We need 20 million closures a year for a small polypropylene sample tube. Heights are from the tube's rim.

The neck is 10.1 mm across. Its right-hand, single-start thread is 11.1 × 2 mm with 15° flanks, from 0.7 mm below the rim to a 12.7 mm flange at 6.4 mm below. The bore is 8.7 mm at the rim and 8.4 mm at 0.5 mm down, then narrows evenly to 7.9 mm at 27 mm down, and is smooth.

A dark red silicone washer, 8 × 9.5 × 1.1 mm free, seals on the rim. Carry it, confine it, and press it to 0.9 mm when tight; it is also the stop, so nothing else may touch down. Keep liquid off it with a second seal in the bore, which must work at −196 °C. A missing washer must show from outside.

Wet gloves apply up to 0.2 N·m, giving 90 N of pull. Neighbouring tubes stand at 13.5 mm centres, and there is 6 mm of headroom above the rim. Expect 121 °C, ethanol and bleach.

Natural medical polypropylene matches the tube, so both shrink alike in the cold, and it lets the washer show through. The cap is injection moulded from a central gate sunk in a dimple.

A lip hangs 2.9 mm from the roof. It is 8.5 mm across at the root and about 8.47 mm at its land, 0.08 mm more than the bore, with a 7.8 mm nose to lead into washer and tube. The washer stretches onto it and stays.

Round the lip is a channel with a 10.3 mm outer wall, 1.3 mm deep, so it reaches 0.4 mm past the rim and confines the rubber. That wall is level with the thread's crest, which lets the threaded sleeve of the mould unscrew. The thread is listed on a plain 11.1 mm bore, above a flared mouth.

At 6.8 mm high, the skirt clears the flange by 1.35 mm. Four groups of nine ribs give grip and bring the diameter to 13.2 mm, inside the 13.5 mm pitch.

CAD program (CadQuery, mm):

```python
"""Cap, upright as on the tube, with z = 0 at the skirt's mouth, 5.05 mm below the rim when tight.

TUBE_H, THREAD_Z, RING_Z and CAP_Z are heights from the tube's tip.
"""

import math
import cadquery as cq

TUBE_H = 44
NECK_D, MOUTH_D = 10.1, 8.4
EDGE, ROOT_R = 0.15, 0.2
THREAD_D, PITCH = 11.1, 2
CREST_W = 0.7
THREAD_Z, NECK_TURNS = 37.2, 2.8  # it starts inside the flange and ends under a plain pilot
PLAY = 0.2  # on the diameter, so that the flanks overlap 0.4 a side
CLOSING = 450  # degrees from first catch to tight
RING_H = 1.1
RING_ID = 8
SQUEEZE = 0.2
CAP_D, CAP_H, CAP_DRAFT, CAP_R = 13, 6.8, 1.5, 0.35
ROOF = 0.85
DIMPLE_D, DIMPLE_H = 2.4, 0.15
RIB_GROUPS, RIBS, RIB_STEP, RIB_START = 4, 9, 7, -33
RIB_R, RIB_H = 0.2, 0.12
FLARE_D = THREAD_D + 0.7  # the skirt's lead-in
CORE_DRAFT = 0.5  # on lip and channel
LIP_D, LIP_H, LIP_WALL = MOUTH_D + 0.1, 2.9, 0.7  # plugs the bore and is widest at its root
NOSE_D, NOSE_H = RING_ID - 0.2, 1  # leads into the ring and into the bore
CHANNEL_D = NECK_D + PLAY  # the ring's outer wall, level with the crest of the cap's thread
CHANNEL_H, CHANNEL_R, STEP_H = 1.3, 0.1, 0.2  # it reaches down past the rim
CEILING = CAP_H - ROOF
STEP_Z = CEILING - CHANNEL_H
RING_Z = TUBE_H - SQUEEZE
CAP_Z = RING_Z + RING_H - CEILING
CATCH_Z = THREAD_Z + PITCH * (NECK_TURNS - CLOSING / 360) - CREST_W / 2 - CAP_Z


def corners(body, *points):
    """The body's round edges through these points (radius, height) of its profile."""
    circles = body.edges("%CIRCLE").vals()
    return body.newObject([
        min(circles, key=lambda e: abs(e.radius() - r) + abs(e.Center().z - z)) for r, z in points
    ])


def grip_rib():
    """A round rib with its crest at the origin, leaning with the skirt's draft."""
    return (
        cq.Workplane("XY")
        .circle(RIB_R)
        .extrude(CAP_H)
        .faces(">Z")
        .edges()
        .fillet(EDGE)
        .rotate((0, 0, 0), (0, 1, 0), -CAP_DRAFT)
        .translate((-RIB_R, 0, -EDGE))
        .intersect(cq.Workplane("XY").box(4, 4, 2 * CAP_H, centered=(True, True, False)))
    )


taper = math.tan(math.radians(CORE_DRAFT))
lip_in, lip_end = LIP_D / 2 - LIP_WALL, CEILING - LIP_H
shoulder = (CAP_D / 2 - CAP_H * math.tan(math.radians(CAP_DRAFT)), CAP_H)
# The skirt carries the cap's thread, plain at its major diameter: a core that unscrews forms it to its full depth
skirt = (FLARE_D / 2, 0), (THREAD_D / 2, CATCH_Z), (THREAD_D / 2, STEP_Z - STEP_H), (CHANNEL_D / 2, STEP_Z)
channel = (CHANNEL_D / 2 - CHANNEL_H * taper, CEILING), (LIP_D / 2, CEILING)
land, nose = (LIP_D / 2 - (LIP_H - NOSE_H) * taper, lip_end + NOSE_H), (NOSE_D / 2, lip_end)
lip_mouth, lip_root = (lip_in + LIP_H * taper, lip_end), (lip_in, CEILING)
dish_r = (DIMPLE_D ** 2 / 4 + DIMPLE_H ** 2) / (2 * DIMPLE_H)

# Roof, skirt, seal channel and plug lip
# The gate's dimple; a swell under it keeps the roof even
cap = (
    cq.Workplane("XZ")
    .moveTo(0, CAP_H - DIMPLE_H)
    .radiusArc((DIMPLE_D / 2, CAP_H), -dish_r)
    .polyline(
        [shoulder, (CAP_D / 2, 0), *skirt, *channel, land, nose,
         lip_mouth, lip_root, (DIMPLE_D / 2, CEILING)],
        includeCurrent=True,
    )
    .radiusArc((0, CEILING - DIMPLE_H), dish_r)
    .close()
    .revolve(360, (0, 0, 0), (0, 1, 0))
)
cap = corners(cap, shoulder, lip_root).fillet(CAP_R)
cap = corners(cap, *channel).fillet(CHANNEL_R)
cap = corners(cap, nose).fillet(ROOT_R)

# Grip ribs, in groups between smooth panels
rib = grip_rib().translate((CAP_D / 2 + RIB_H, 0, 0))
ribs = cq.Workplane("XY")
for group in range(RIB_GROUPS):
    for i in range(RIBS):
        angle = RIB_START + 360 * group / RIB_GROUPS + i * RIB_STEP
        ribs = ribs.add(rib.rotate((0, 0, 0), (0, 0, 1), angle))

result = cap.union(ribs)
```
